The turret turns on a robot's upright first axis and carries the second. Sizes in mm from the first axis at the floor: x rearward, y across, z up.
- Below: reducer face z 290, spigot 270, 24 M14 threads on 304. Above it on the axis: a 234 gear (z 300 to 316) that meshes with a 62 pinion on the upright motor, a 115 bearing (z 322 to 335) and a 70 x 85 x 8 seal.
- Two motors, 174 square, pilot 114.3, four M12 on 200: one upright at x 68, y 127, face z 363; one across at x -150, z 565, face y 45.
- Second reducer, same cross axis, face y -15: spigot 270, 16 M12 on 296.
- Cables rise in a pipe on the axis and leave at y -222, x 64, z 381; those of the two motors leave through the back, y 15, near x -22, z 402.
- Covers, all on M6: a shroud round both motors on y 15 (five screws), a cable duct on y -222 (four), a lid on the cable way at z 425 (four) and a plate at y -48 (three).
- Stops: 24 pin hanging at x 193; front buffer at y -47, z 346; rear pad at x 79, z 604.
- Loads: 4,900 N m about the first axis, 7,790 about the second, 8,200 tipping.
- Dust and splash; 1,500 a year.

Two joints at right angles, two motors and a cable way have to meet in one stiff piece. At 1,500 a year that is a sand casting on a core, in ductile iron, machined on its seats and painted.

A 30 mm upright wall stands between the second reducer and its motor. The 7,790 N m reaches it through 16 screws at 148 mm radius, 3.3 kN each. A rib on the wall's back ties the motor's pad to the drum, against bending when the first axis starts and stops.

The drum holds the gear room and the bearing. Wall, tower and upright motor cover part of the reducer's thread ring, so I use ten of the M14 threads that stay open. They take 4,900/0.152/10 = 3.2 kN each sideways. Tipping adds up to about 7 kN of pull in the rear four.

A cored tunnel leads the cables from the axis to the side. The top of the tower above it carries the ledge for the rear pad.

The part in CadQuery (millimetres):

```python
"""Turret."""

import math
import cadquery as cq


def polar(r, angle, centre=(0, 0)):
    return centre[0] + r * math.cos(math.radians(angle)), centre[1] + r * math.sin(math.radians(angle))


def ring(r, count, first=0, centre=(0, 0)):
    return [polar(r, first + 360 * k / count, centre) for k in range(count)]


def grid(us, vs):
    return [(u, v) for u in us for v in vs]


def rect(u0, u1, v0, v1, r=0):
    return [(u0, v0, r), (u1, v0, r), (u1, v1, r), (u0, v1, r)]


def square(side, centre=(0, 0), r=0):
    return rect(centre[0] - side / 2, centre[0] + side / 2, centre[1] - side / 2, centre[1] + side / 2, r)


def bow(r, first, last, centre=(0, 0)):
    """The corner whose rounding makes an arc."""
    half = (last - first) / 2
    return (*polar(r / math.cos(math.radians(half)), first + half, centre), r)


def hood(r, centre, before, after):
    """An anticlockwise arc that meets the lines from the point before and to the point after it."""
    def touch(p, side):
        du, dv = p[0] - centre[0], p[1] - centre[1]
        return math.degrees(math.atan2(dv, du) + side * math.acos(r / math.hypot(du, dv)))
    first = touch(before, 1)
    sweep = (touch(after, -1) - first) % 360
    return [before, *(polar(r, first + sweep * part, centre) for part in (0, 0.5, 1)), after]


J2_AT = (-150, 565)
DRAFT = 1
STOCK = 3
LEAD = 0.5
SLIP = 0.02  # play of an outer ring that floats (G6)
SQUEEZE = 0.2  # of an O-ring's cord
MASTER, MASTER_DEPTH = 5, 8
PITCHES = {3: 0.5, 4: 0.7, 5: 0.8, 6: 1, 8: 1.25, 10: 1.5, 12: 1.75, 14: 2, 16: 2}
CLEAR = {3: 3.4, 4: 4.5, 5: 5.5, 6: 6.6, 8: 9, 10: 11, 12: 13.5, 14: 15.5, 16: 17.5, 20: 24}
MOTOR_SIDE, MOTOR_PILOT, MOTOR_PILOT_H, MOTOR_CIRCLE, MOTOR_SCREW, MOTOR_CORD = 174, 114.3, 5, 200, 12, 2
J1_MODULE, J1_PINION_TEETH, J1_GEAR_TEETH = 2, 29, 115

J1_MOTOR_AT = polar(J1_MODULE * (J1_PINION_TEETH + J1_GEAR_TEETH) / 2, 62)
J1_MASTER = polar(193, -25)
STRIKER_AT, STRIKER_SHANK = (193, 0), 30
TABLE_UNDER, DRUM_TOP, WALL_FACE, WALL_BACK, J2_MOTOR_SEAT, TOWER_FACE, TOWER_TOP = 290, 355, -15, 15, 45, -48, 604
J1_MOTOR_SEAT = 363
TUNNEL_TOP = 425
TUNNEL_FACE = -222
TABLE = [(0, 280, 0), (205, 280, 0), (205, 302, 5), (172, 307, 8), (168, 360, 0), (0, 360, 0)]
DRUM_PAD = [(0, 0, 0), (-168, -8, 0), (-163, -78, 30), (-146, -104, 20), (-58, -170, 12), (-36, -175, 12), (-20, -160, 0)]
WALL, WALL_FOOT = hood(166, J2_AT, (10, 345), (-196, 300)), (-100, 300)
BUTTRESS = [(-186, 345, 6), (-62, 345, 6), (-62, 440, 6), (-238, 440, 6), (-195, 378, 10)]
BACK_PLATE = [(-40, 345, 0), (160, 345, 0), (196, 372, 10), (208, 420, 10), (208, 568, 10), (140, 598, 20), (0, 668, 10), (-40, 668, 0)]
TOWER = [(-66, 340, 0), (126, 340, 0), (126, TOWER_TOP, 9), (104, TOWER_TOP, 9), (40, 492, 40), (-66, 420, 12)]
LEDGE_FACE = -44
LEDGE = [(76, 540, 4), (114, 590, 4), (114, TOWER_TOP, 4), (52, TOWER_TOP, 4), (52, 586, 9)]
TOWER_ROOM = [(-52, 380, 8), (115, 380, 8), (115, 590, 6), (48, 482, 40), (-52, 416, 10)]
TOWER_SCREWS, TOWER_WINDOW = [(110, 544), (112, 441), (56, 446)], (86, 486)
TUNNEL_MOUTH = rect(38, 90, 358, 404, 14)
TUNNEL_SCREWS = grid((35, 103), (-210, -101))
DUCT_SCREWS = [(29, 353), (29, 400), (64, 348), (97, 381)]
J1_RING = ring(152, 24)  # the reducer's threads; the turret takes ten of those that its wall, tower and motor leave open
TURRET_SCREWS = [J1_RING[angle // 15] for angle in (120, 135, 150, 210, 255, 330, 345)]
TURRET_SUNK_SCREWS = [J1_RING[angle // 15] for angle in (30, 105, 300)]
RIM_HOLES = [polar(193, a) for a in range(210, 300, 15)]
J1_OUTLET, J2_OUTLET = polar(106, 228), polar(115, 110, J2_AT)  # grease
J1_FLANGE = [J1_MOTOR_AT[0] + side * MOTOR_SIDE / 2 for side in (-1, 1)] + [J1_MOTOR_AT[1] + MOTOR_SIDE / 2]  # left, right, back
SILL_END, SILL_BACK, SILL_FOOT, SILL_TOP = -162, 36, 342, 378  # closes the shroud's floor between the wall and the J1 motor
WALL_RIB = [(SILL_END, SILL_FOOT, 3), (-78, SILL_FOOT, 3), (-78, 500, 3), (-236, 500, 3), (-236, 478, 10), (SILL_END, 394, 40)]
BUFFER_RECESS = [(-190, 320, 4), (-168, 320, 4), (-170, 352, 5), (-190, 368, 4)]
J2_CASE_SCREWS = ring(148, 16, 11.25, J2_AT)
BUFFER_FACE, BUFFER_AT, EAR_TOP = -198, (-47, 346), 316
SHROUD_SCREWS = [(-263, 610), (-263, 520), (-150, 671), (198, 536), (198, 430)]
SHROUD_POST = (-63, 420)
TUNNEL_POST, TUNNEL_POST_SEAT = (92, -160), 345
UNIT = {"X": cq.Vector(1, 0, 0), "Y": cq.Vector(0, 1, 0), "Z": cq.Vector(0, 0, 1)}
ACROSS = {"X": "YZ", "Y": "XZ", "Z": "XY"}


def sign(way):
    return -1 if way[0] == "-" else 1


def stand(way, level, at=(0, 0)):
    """The plane whose z points that way."""
    first, second = ACROSS[way[-1]]
    origin = UNIT[way[-1]] * level + UNIT[first] * at[0] + UNIT[second] * at[1]
    return cq.Plane(origin, UNIT[first], UNIT[way[-1]] * sign(way))


def roundings(corners):
    """Each corner as the points where its rounding starts, is half way and ends."""
    points = [cq.Vector(u, v, 0) for u, v, _ in corners]
    for k, (p, (_, _, r)) in enumerate(zip(points, corners)):
        back, on = (points[k - 1] - p).normalized(), (points[(k + 1) % len(points)] - p).normalized()
        half = math.acos(back.dot(on)) / 2
        yield p + back * (r / math.tan(half)), p + (back + on).normalized() * (r / math.sin(half) - r), p + on * (r / math.tan(half))


def outline(plane, corners):
    area = sum(a[0] * b[1] - a[1] * b[0] for a, b in zip(corners, corners[1:] + corners[:1]))
    arcs = list(roundings(corners if area > 0 else corners[::-1]))
    sketch = cq.Workplane(plane).moveTo(arcs[0][0].x, arcs[0][0].y)
    for (start, middle, end), following in zip(arcs, arcs[1:] + arcs[:1]):
        if (end - start).Length > 1e-6:
            sketch = sketch.threePointArc((middle.x, middle.y), (end.x, end.y))
        if (following[0] - end).Length > 1e-6:
            sketch = sketch.lineTo(following[0].x, following[0].y)
    return sketch.close()


def pad(axis, corners, start, end, draft=0, edge=0):
    """Extrudes an outline from start to end, narrowing by draft, with the far edge rounded."""
    plane = stand(("+" if end > start else "-") + axis, start)
    flip = round(plane.yDir.dot(UNIT[ACROSS[axis][1]]))
    feature = outline(plane, [(u, v * flip, r) for u, v, r in corners]).extrude(abs(end - start), taper=draft)
    if edge:
        feature = feature.faces((">" if end > start else "<") + axis).edges().fillet(edge)
    return feature


def wall(end):
    """Extrudes the wall round J2 from the parting to end."""
    way = "+Y" if end > 0 else "-Y"
    flip = -sign(way)
    before, first, middle, last, after = [(u, v * flip) for u, v in WALL[::flip]]
    return (
        cq.Workplane(stand(way, 0))
        .moveTo(*before)
        .lineTo(*first)
        .threePointArc(middle, last)
        .lineTo(*after)
        .lineTo(WALL_FOOT[0], WALL_FOOT[1] * flip)
        .close()
        .extrude(abs(end), taper=DRAFT)
    )


def boss(profile):
    """Revolves rows of (radius, level, corner radius)."""
    return outline("XZ", profile).revolve(360, (0, 0), (0, 1))


def drafted(axis, corners, parting, low, high):
    """A flask that trims the faces along the pull to a draft each side of the parting."""
    return pad(axis, corners, parting, low, DRAFT).union(pad(axis, corners, parting, high, DRAFT))


POINT = math.tan(math.radians(20))  # of a carbide drill, per unit of radius


def turned(way, level, places, line):
    """Revolves the (radius, z) line of a round cut, from its top down, at each place."""
    tool = cq.Workplane("XZ").polyline([(0, line[0][1]), *line]).close().revolve(360, (0, 0), (0, 1)).val()
    return cq.Workplane("XY").newObject([tool.moved(cq.Location(stand(way, level, at))) for at in places])


def bore(way, level, at, d, floor, fit=True):
    r, depth = d / 2, abs(level - floor)
    mouth = [(r + LEAD, 0), (r, -LEAD)] if fit else [(r, 0)]
    return turned(way, level, [at], [*mouth, (r, -depth), (0, -depth)])


def drilled(way, level, places, d, depth):
    return turned(way, level, places, [(d / 2, 0), (d / 2, -depth), (0, -depth - POINT * d / 2)])


def threaded(way, level, places, size, depth, d, deep):
    """A thread at the mouth of a deeper drilling."""
    return turned(way, level, places, [(size / 2, 0), (size / 2, -depth), (d / 2, -depth), (d / 2, -deep), (0, -deep - POINT * d / 2)])


def tapped(way, level, places, size, depth):
    return threaded(way, level, places, size, depth, round((size - PITCHES[size]) * 10 + 0.01) / 10, depth + 2.5 * PITCHES[size])


def passing(way, level, places, size, depth):
    return drilled(way, level, places, CLEAR[size], depth)


def mastering(way, level, at, depth=MASTER_DEPTH):
    return drilled(way, level, [at], MASTER, depth)


def spotted(way, level, places, seat, over):
    return turned(way, level, places, [(seat / 2, over), (seat / 2, 0), (0, 0)])


def grease_way(way, level, places, depth):
    """A drilling with an M6 thread at its mouth, for a nipple or a plug."""
    return threaded(way, level, places, 6, 9, 5, depth)


def motor_seat(way, level, at, depth):
    """A recess for the O-ring, the pilot's bore and four threads."""
    recess = level - sign(way) * (1 - SQUEEZE) * MOTOR_CORD
    return [
        bore(way, level, at, round(MOTOR_PILOT + 2.8 * MOTOR_CORD), recess, False),
        bore(way, recess, at, MOTOR_PILOT, level - sign(way) * (MOTOR_PILOT_H + 0.5)),
        tapped(way, level, ring(MOTOR_CIRCLE / 2, 4, 45, at), MOTOR_SCREW, depth),
    ]


J2_PAD = [
    (*polar(150, 70, J2_AT), 2), (*polar(171, 70, J2_AT), 2), bow(170, 76, 124, J2_AT),
    (*polar(171, 130, J2_AT), 2), (*polar(150, 130, J2_AT), 2),
]
BUFFER_BLOCK = [(BUFFER_FACE, 305, 5), (-148, 305, 5), (-148, 356, 5), (-182, 378, 5), (BUFFER_FACE, 378, 5)]

skin = (
    boss(TABLE)
    .union(pad("Z", DRUM_PAD, 300, 360))
    .intersect(drafted("Y", rect(-300, 300, TABLE_UNDER - 5.4, DRUM_TOP + 2), 0, -250, 250))
)
for side in (-84, 30):
    skin = skin.union(pad("Y", rect(-209, -110, TABLE_UNDER - 5, EAR_TOP, 5), 0, side, DRAFT, 3))
for side in (-24, 24):
    skin = skin.union(pad("Y", rect(150, 213, TABLE_UNDER - 5, 328, 6), 0, side, DRAFT, 4))  # the striker's boss
skin = (
    skin
    .union(pad("Y", rect(-28, 163, TABLE_UNDER - 5.7, J1_MOTOR_SEAT - 1, 10), 0, 220, DRAFT, 4))  # J1 motor's seat
    .union(pad("Y", rect(*J1_FLANGE[:2], 340, J1_MOTOR_SEAT + 7, 5), 0, J1_FLANGE[2], DRAFT))
    .union(pad("Y", rect(SILL_END, J1_FLANGE[1] + 0.5, SILL_FOOT, SILL_TOP, 3), 0, SILL_BACK, DRAFT))
    .union(pad("Y", WALL_RIB, 0, SILL_BACK, DRAFT))
    .union(pad("Y", J2_PAD, 0, WALL_FACE + 1, DRAFT))
    .union(wall(WALL_FACE - STOCK))
    .union(wall(WALL_BACK))
    .union(pad("Y", BACK_PLATE, 0, WALL_BACK, DRAFT))
    .union(pad("Y", square(184, J2_AT, 16), 0, J2_MOTOR_SEAT + STOCK, DRAFT))
    .union(pad("Y", BUTTRESS, 0, -42, DRAFT, 4))
    .union(pad("Y", TOWER, 0, TOWER_FACE, DRAFT, 3))
    .union(pad("Y", LEDGE, 0, LEDGE_FACE, DRAFT, 2))
    .union(pad("Y", rect(-46, 112, 335, TUNNEL_TOP - 2, 20), 0, -90, DRAFT, 12))
    .union(pad("Y", rect(16, 120, 296, TUNNEL_TOP + 6, 10), 0, -160, DRAFT))
    .union(pad("Y", rect(16, 120, 326, TUNNEL_TOP + 6, 10), 0, TUNNEL_FACE - STOCK, DRAFT))
    .union(pad("Y", BUFFER_BLOCK, 0, -80, DRAFT, 3))
    .cut(pad("Y", BUFFER_RECESS, -81, -66, 3, 2))
)

# the cable's way and the gear room
core = (
    pad("Y", TOWER_ROOM, WALL_BACK, TOWER_FACE + 9, edge=4)
    .union(pad("Y", rect(-35, 100, 356, 412, 14), -20, -79, edge=8))
    .union(pad("Y", rect(30, 106, 346, 413, 12), -20, -202, edge=8))
    .union(pad("Y", TUNNEL_MOUTH, -190, TUNNEL_FACE - STOCK))
    .union(pad("Z", rect(38, 101, -198, -110, 10), 400, TUNNEL_TOP + 6))
    .union(cq.Workplane("XZ", origin=(0, -30, 0)).moveTo(*TOWER_WINDOW).circle(44 / 2).extrude(-30 - TOWER_FACE))
    .union(boss([(0, 283, 0), (119, 283, 0), (119, 317, 5), (33, 317, 5), (33, 365, 0), (0, 365, 0)]))
    .union(cq.Workplane("XY", origin=(0, 0, 356)).circle(33).extrude(400 - 356).faces(">Z").edges().fillet(12))
)

TURRET_CUTS = [
    pad("Z", rect(-215, 215, -210, 225), TABLE_UNDER, TABLE_UNDER - 8),
    bore("-Z", TABLE_UNDER, (0, 0), 270, 297),
    bore("-Z", 297, (0, 0), 244, 320, False),
    bore("-Z", 320, (0, 0), 115 + SLIP, 335),
    bore("-Z", 335, (0, 0), 104, 336.5, False),
    bore("-Z", 336.5, (0, 0), 85, 345),
    bore("-Z", 345, (0, 0), 72, 364, False),
    passing("-Z", TABLE_UNDER, TURRET_SCREWS, 14, 68),
    passing("-Z", TABLE_UNDER, TURRET_SUNK_SCREWS, 14, 44),
    bore("-Z", TABLE_UNDER, STRIKER_AT, 24, TABLE_UNDER + STRIKER_SHANK + 1),
    mastering("-Z", TABLE_UNDER, J1_MASTER, 18),
    tapped("-Z", TABLE_UNDER, RIM_HOLES, 6, 18),
    pad("Z", rect(-32, 170, 38, 226, 11), J1_MOTOR_SEAT, J1_MOTOR_SEAT + 8),
    *motor_seat("+Z", J1_MOTOR_SEAT, J1_MOTOR_AT, 20),
    bore("+Z", J1_MOTOR_SEAT - 5.5, J1_MOTOR_AT, 68, 295, False),
    spotted("+Z", DRUM_TOP - 3, TURRET_SCREWS, 25, 8),
    spotted("+Z", DRUM_TOP - 3, [J1_OUTLET], 25, 8),
    spotted("+Z", 332, TURRET_SUNK_SCREWS, 23, 38),
    spotted("+Z", TUNNEL_POST_SEAT, [TUNNEL_POST], 15, 4),
    pad("Z", rect(8, 128, -234, -88, 11), TUNNEL_TOP, TUNNEL_TOP + 8),
    tapped("+Z", TUNNEL_TOP, TUNNEL_SCREWS, 6, 11),
    cq.Workplane("XZ", origin=(0, WALL_FACE, 0)).moveTo(*J2_AT).circle(167).extrude(34),
    bore("-Y", WALL_FACE, J2_AT, 270, -6),
    tapped("-Y", WALL_FACE, J2_CASE_SCREWS, 12, 20),
    pad("Y", rect(10, 126, 320, 436), TUNNEL_FACE, TUNNEL_FACE - STOCK),
    tapped("-Y", TUNNEL_FACE, DUCT_SCREWS, 6, 13),
    pad("Y", square(190, J2_AT, 11), J2_MOTOR_SEAT, J2_MOTOR_SEAT + STOCK),
    *motor_seat("+Y", J2_MOTOR_SEAT, J2_AT, 20),
    bore("+Y", J2_MOTOR_SEAT - 5.5, J2_AT, 60, -7, False),
    tapped("+Y", WALL_BACK, SHROUD_SCREWS, 6, 10),
    grease_way("+Y", WALL_BACK, [J2_OUTLET], 23),
    tapped("+Y", WALL_BACK, [SHROUD_POST], 6, 10),
]
TURRET_JIG = [
    tapped("-Y", TOWER_FACE, TOWER_SCREWS, 6, 13),
    tapped("-X", 0, [BUFFER_AT], 10, 18).rotate((0, 0, 0), (0, 0, 1), DRAFT).translate((BUFFER_FACE, 0, 0)),
    tapped("+Z", TUNNEL_POST_SEAT, [TUNNEL_POST], 6, 10),
    grease_way("+Z", DRUM_TOP - 3, [J1_OUTLET], 33),
    mastering("-X", J2_AT[0] - 166, (5, J2_AT[1])),
]

piece = skin.cut(core)
for tool in TURRET_CUTS + TURRET_JIG:
    piece = piece.cut(tool)

result = piece
```
